This part ties six posts together under the deck of a robot cart, and carries the robot arm. Datum: the middle of the cart, x lengthwise.

- Posts: 40 mm square, M8 thread in each top, at x = −312, 0 and 312, y = ±155.
- Arm foot, through the deck, centred at x = −308: four M8 and two 6 mm dowels on a 132 mm circle, screws at 45°, dowels on the x axis. A 40 mm lead passage in the middle.
- Deck above, 5 mm thick: M5 screws at x = ±90 and ±260, y = ±232, and at x = ±388, y = ±120.
- Deck fittings that poke through: hollow 12 mm studs at (−362, −205) and (215, −105), each with a lead out of its lower end, a lead at (322, −92), and screw heads at x = 299 and 345, y = −210 and 26.

It may fill 900 × 580 mm with the corners cut off, as the cart's cover comes down round it: each cut lies 460 mm from the middle and faces 31° from the x axis. The arm's overturning moment peaks at 250 N m, any way round; the deck carries 1000 N. Leads must pass upward. 200 a year.

Everything it meets is flat and level, so it is a plate: 12 mm 6061-T6, 810 × 500 with cut corners, laser-cut, then drilled and tapped.

The arm's foot sits between two posts 310 mm apart. Half of 250 N m bends each side of a 215 mm strip, less the 40 mm hole and the two dowel holes: 125 000/(163 × 12²/6) = 32 MPa. That would allow a thinner plate; the thread settles the thickness, as 12 mm gives the M8 screws of the foot one and a half diameters.

The post screws are countersunk 0.2 mm below the face, so the deck lies flat. The dowel holes are reamed 0.02 under size and hold their dowels.

Three rounded windows save mass and let leads through. A 50 mm bar between two of them supports the deck. It is stressed more than the strip under the arm: all 1000 N on the middle of its 310 mm give at most 1000 × 310/4/(50 × 12²/6) = 65 MPa, a quarter of the 276 at which 6061-T6 yields. Stud, lead and screw heads fall in a window or in 14 mm holes.

The part in OpenSCAD (millimetres):

```openscad
// Top frame.

$fn = 96;
eps = 0.2;

CORNER_ANGLE = 31;  // the way the cut corners of the cart's body face; this plate shares the angle, and has its own distance in FRAME_PLAN
POST_X = 312;
POST_Y = 155;
POSTS = [for (x = [-POST_X, 0, POST_X], y = [-POST_Y, POST_Y]) [x, y]];
FRAME_T = 12;
FRAME_PLAN = [405, 250, 450];  // half length, half width, corner reach
FRAME_BLEND = 20;
FRAME_WINDOWS = [[-110, 0, 160, 250], [185, -60, 310, 130], [185, 90, 310, 70]];  // x, y, length, width
WINDOW_R = 15;
DECK_SCREWS = [
    for (x = [-260, -90, 90, 260], y = [-232, 232]) [x, y],
    for (x = [-388, 388], y = [-120, 120]) [x, y]
];
ARM_LEAD_HOLE = 40;
GLAND_AT = [-362, -205];
HOOD_AT = [322, -92];
HOOD_SCREWS = [46, 236];
ARM_X = -308;
FOOT_PCD = 132;
FOOT_DOWEL = 6;
CLEARANCE = 9;  // M8
SUNK_HEAD = 2.24;  // ISO 10642, times the thread

function grid(pitch, at = [0, 0]) =
    [for (a = [-1, 1], b = [-1, 1]) [at[0] + a * pitch[0] / 2, at[1] + b * pitch[1] / 2]];

// Points on a bolt circle, evenly spaced.
function bolt_circle(pcd, count, start = 0, at = [0, 0]) =
    [for (k = [0 : count - 1]) at + pcd / 2 * [cos(start + k * 360 / count), sin(start + k * 360 / count)]];

FOOT_BOLTS = bolt_circle(FOOT_PCD, 4, 45, [ARM_X, 0]);
FOOT_DOWELS = bolt_circle(FOOT_PCD, 2, 0, [ARM_X, 0]);
HOOD_BOLTS = grid(HOOD_SCREWS, HOOD_AT);

// Through holes from the top face; sink is the countersink diameter.
module drill(at, d, sink = 0) {
    r = d / 2;
    mouth = sink / 2;
    for (p = at) translate([p[0], p[1], 0]) {
        translate([0, 0, -eps]) cylinder(h = FRAME_T + 2 * eps, r = r);
        if (sink > 0)
            translate([0, 0, FRAME_T + r - mouth])
                cylinder(h = mouth - r + eps, r1 = r, r2 = mouth + eps);
    }
}

// An outline seen from above: a rectangle with cut and blended corners.
module plan(size, blend) {
    length = size[0];
    width = size[1];
    reach = size[2];
    c = cos(CORNER_ANGLE);
    s = sin(CORNER_ANGLE);
    y = (reach - length * c) / s;
    x = (reach - width * s) / c;
    half = [[length, -y], [length, y], [x, width], [-x, width]];
    offset(r = blend) offset(delta = -blend)
        polygon(concat(half, [for (p = half) -p]));
}

module stadiums(windows) {
    for (w = windows)
        translate([w[0], w[1]])
            offset(r = WINDOW_R)
                square([w[2] - 2 * WINDOW_R, w[3] - 2 * WINDOW_R], center = true);
}

module frame_blank() {
    difference() {
        plan(FRAME_PLAN, FRAME_BLEND);
        stadiums(FRAME_WINDOWS);
        translate([ARM_X, 0]) circle(d = ARM_LEAD_HOLE);
        for (p = concat([GLAND_AT], HOOD_BOLTS))
            translate(p) circle(r = 7);
    }
}

difference() {
    linear_extrude(height = FRAME_T) frame_blank();
    drill(POSTS, CLEARANCE, sink = SUNK_HEAD * 8 + 2 * 0.2);
    drill(DECK_SCREWS, 5);
    drill(FOOT_BOLTS, 8);
    drill(FOOT_DOWELS, FOOT_DOWEL - 0.02);
}
```
